- Axle for a small roller through which a cam presses a lever down. Three per product, 180 a year.
- Lever: steel sheet 2 mm thick with a reamed 2.0 mm hole. Its face on the roller's side is the datum.
- Roller: brass, 7 mm tread, 2.55 mm bore, 3.1 mm long in all. It must turn freely and stay on.
- The cam's edge bears from 1 to 3 mm out from the datum.
- Load: up to 13.3 N across the axis, at about 6 cam turns a minute. Oiled.
- No access for a tool once the motor is closed, so it must not work loose.

A screw could work loose where nobody can reach it, so the stud is pressed in. Its 2.02 mm shank fills the 2 mm thickness of the lever, with a lead-in to start it straight.

The journal is 2.5 mm, for 0.05 mm of play in the roller. The step down to the shank is the shoulder that stops the pressing. The journal is 3.3 mm long, so a 3.1 mm roller keeps 0.2 mm of end play once the shoulder meets the lever. The pressing must stop there: the shoulder's flat is only 0.14 mm wide, and driven on it would sink into the sheet and take up that play. A head of 3.5 × 0.5 mm holds the roller, which therefore goes on before pressing and needs no clip.

The cam bears 2 mm out on average: 13.3 × 2 = 27 N mm. At the shank that is 27/0.81 = 33 MPa, easy for free-cutting steel. Shank and journal are turned in one holding, so the roller runs square to the lever.

The part in FreeCAD (millimetres):

```python
"""Follower stud. It is pressed into the lever up to its shoulder, and its head keeps the roller on.

z = 0 is the free end of the shank; the datum, the lever's face on the roller's side, is at z = 2, and the head is on top.
"""

import FreeCAD as App
import Part
from FreeCAD import Vector

PRESS = 0.02
LOOSE = 0.1
EDGE = 0.2
LEAD_IN = 0.3
LINK_T = 2
STUD_D = 2.5
STUD_SHANK = 2
STUD_HEAD = 3.5
STUD_HEAD_T = 0.5
ROLLER_T = 2.4
ROLLER_HUB_L = 0.7


def stepped(steps, bore=0, edge=EDGE):
    """The half section of a shaft or bush from z = 0, by its steps of (diameter, length). Its shoulders are broken; its ends, and the mouths of its bore, have a lead-in where there is room."""
    first, last = (LEAD_IN * (d - bore > 5 * LEAD_IN and length > 2 * LEAD_IN) for d, length in (steps[0], steps[-1]))
    points, z = [(bore / 2, first), (bore / 2 + first, 0)] if bore and first else [(bore / 2, 0)], 0
    for k, (d, length) in enumerate(steps):
        before, after = (steps[j][0] if 0 <= j < len(steps) else 0 for j in (k - 1, k + 1))
        low, high = max(edge, first * (before == 0)), max(edge, last * (after == 0))
        points += [(d / 2 - low, z), (d / 2, z + low)] if d - before > 2.4 * edge else [(d / 2, z)]
        z += length
        points += [(d / 2, z - high), (d / 2 - high, z)] if d - after > 2.4 * edge else [(d / 2, z)]
    return points + ([(bore / 2 + last, z), (bore / 2, z - last)] if bore and last else [(bore / 2, z)])


FOLLOWER_STUD = stepped([(STUD_SHANK + PRESS, LINK_T), (STUD_D, ROLLER_HUB_L + ROLLER_T + 2 * LOOSE), (STUD_HEAD, STUD_HEAD_T)], edge=0.1)
profile = FOLLOWER_STUD

section = Part.Face(Part.makePolygon([Vector(x, 0, z) for x, z in profile + profile[:1]]))
part = section.revolve(Vector(0, 0, 0), Vector(0, 0, 1), 360)

result = part
Part.show(result)
```
